A tube holds a cable guide in the mouth of a duct, and the cable runs through it. Nothing else supports the tool.

Datum: the tube's axis and the front face of the end plate that carries it.

- End plate: 15 mm thick, with a 96 mm hole. Its back face stops at the duct's mouth.
- Duct: 100 mm bore, straight for 200 mm, possibly scaled or dirty.
- Cable: up to 35 mm, arriving level from a roller whose top is 110 mm in front of the datum and 29 mm below the axis. It should clear the tube's edges when the tool tips in its play, and must meet no sharp edge if it does touch.
- Load: 3.9 kN down and 3.9 kN toward the duct. The lines of action cross 450 mm below the axis, 5 mm in front of the datum. Overload is 1.5 times that.
- Wet, muddy use.
- Yearly need: 1,000.

A longer reach into the duct lowers the force at the tip and the angle of tipping. The tube reaches 170 mm past the plate, so the tip bears with 3.9 x 470 / 170 = 10.8 kN. Bending in the wall is then about 56 MPa. The local stress at the bearing points is higher, which is why it is S355.

An outside of 95 mm leaves 5 mm of play for dirt, and the tool tips 5 in 170. The bore is 84 mm, so its bottom lies 13 mm below the cable. Tipping takes about 9 mm of that by the far end and leaves over 4.

It is turned from stock tube 100 x 8. The bore stays as bought, and the front 8 mm keeps the full 100 mm as a lip that seats on the plate. The lip is fully rounded at R4. The far end has R4 inside and R1 outside.

The model, in CadQuery:

```python
"""Spigot. One bore from end to end, rounded at both; the back of the lip seats on the end plate."""

import cadquery as cq

SPIGOT_D = 95
SPIGOT_BORE = 84
SPIGOT_L = 185
LIP_D, LIP_H = 100, 8
LIP_R = (LIP_D - SPIGOT_BORE) / 4
TIP_R = 1  # outside at the far end; inside, that is rounded like the lip

spigot = (
    cq.Workplane("XZ")
    .moveTo(SPIGOT_D / 2, 0)
    .lineTo(SPIGOT_D / 2, SPIGOT_L - TIP_R)
    .tangentArcPoint((-TIP_R, TIP_R))
    .lineTo(SPIGOT_BORE / 2 + LIP_R, SPIGOT_L)
    .tangentArcPoint((-LIP_R, -LIP_R))
    .lineTo(SPIGOT_BORE / 2, LIP_R - LIP_H)
    .threePointArc((SPIGOT_BORE / 2 + LIP_R, -LIP_H), (LIP_D / 2, LIP_R - LIP_H))
    .lineTo(LIP_D / 2, 0)
    .close()
    .revolve(360, (0, 0), (0, 1))
)

result = spigot
```
